On the front of the welding head a small display shows the settings. Design its housing, which also covers the control board behind it.

Datum: the centre of four M3 threads, 53 mm apart across and 60 mm up, on the head's flat front face; y up, z outward. The board is 42 x 56 mm, centred there, with its front at z 4.6. The display is 40 x 30 x 2 mm, centred at y 6, and is glued in from behind; 34 x 24 mm of it must be seen. Keep 6 mm free between it and the board for a plug. Behind the board's lower half and below it, a pocket for leads, 36 mm wide, runs in the head's face from y −15 to −50. It must be covered too.

Hot spatter and fume reach this spot. There is no load beyond a finger on the screen. 300 a year.

Hot spatter rules out a plastic case, and 300 a year does not call for a casting tool. I mill the bezel from a block of 6061 in two set-ups and anodise it.

From the back I sink a room of 46 x 60 mm, 13 mm deep. It clears the board by 2 mm on each side, and by 1.1 mm at the room's rounded corners. The display lies on the room's floor, with its back at z 11, which leaves 6.4 mm above the board for the plug. A 34 x 24 mm window opens it to the front, inside a raised field 2 mm high.

The main block is 60 x 68 mm and 15 mm thick. Its side walls are 7 mm, wide enough for the four screw holes. Below, a step 8 mm thick reaches 20 mm further down, to y −54, and shuts the lead pocket with 4 mm of overlap.

Metal on metal, this would keep spatter out, but fume would creep in to the board and the leads. So the bezel is fitted with a thin bead of silicone-free polyurethane sealant on its back, round the room and the lead pocket, and inside the four screw holes, where the land is 2.9 mm wide. The same sealant glues in the display, in an unbroken ring on the 3 mm by which it overlaps the window all round, so that no fume passes there either. Silicone would give off vapour that settles on the head's mirrors and lenses, where the laser burns it in. The price is that whoever takes the bezel off must clean both faces and lay a new bead.

The model, in FreeCAD:

```python
"""Display bezel."""

import FreeCAD as App
import Part
from FreeCAD import Vector

CLEAR = {3: 3.4, 4: 4.5, 5: 5.5, 6: 6.6, 8: 9, 10: 11, 12: 13.5, 16: 17.5}


def grid(w, h, x=0, y=0):
    return [(x + i * w / 2, y + j * h / 2) for i, j in ((1, 1), (-1, 1), (-1, -1), (1, -1))]


def oblong(z, high, w, h, r, x=0, y=0):
    """A block standing on z, centred on (x, y), with its upright edges rounded."""
    block = Part.makeBox(w, h, high, Vector(x - w / 2, y - h / 2, z))
    return block.makeFillet(r, [e for e in block.Edges if e.BoundBox.ZLength > high / 2])


def passing(at, m, depth):
    """Clearance holes for screws of thread m."""
    return [Part.makeCylinder(CLEAR[m] / 2, depth + 1, Vector(x, y, -0.5)) for x, y in at]


BEZEL_W = 60
BEZEL_H = 68
BEZEL_T = 15
BEZEL_HOLES = grid(53, 60)  # the bead of sealant on the back runs inside them
BEZEL_ROOM, SCREEN, SCREEN_Y, APRON = (46, 60, 13), (34, 24), 6, (20, 8)  # the step under the display, long and thick, shuts the leads' pocket
BEZEL_PANEL, BEZEL_PROUD = (46, 52, 2, 0, 2), 2  # a raised field round the display

BEZEL_OUTLINE = (BEZEL_W, BEZEL_H + APRON[0], 3, 0, -APRON[0] / 2)
BEZEL_SCREW_HOLES = passing(BEZEL_HOLES, 3, BEZEL_T)

bezel = oblong(0, BEZEL_T, *BEZEL_OUTLINE)
bezel = bezel.cut(Part.makeBox(2 * BEZEL_W, BEZEL_H, BEZEL_T, Vector(-BEZEL_W, -1.5 * BEZEL_H, APRON[1])))
bezel = bezel.fuse(oblong(BEZEL_T, BEZEL_PROUD, *BEZEL_PANEL)).removeSplitter()
bezel = bezel.cut(oblong(0, BEZEL_ROOM[2], *BEZEL_ROOM[:2], 4.2))
bezel = bezel.cut(oblong(BEZEL_PROUD, BEZEL_T, *SCREEN, 2.2, 0, SCREEN_Y))
for hole in BEZEL_SCREW_HOLES:
    bezel = bezel.cut(hole)

result = bezel.removeSplitter()
Part.show(result)
```
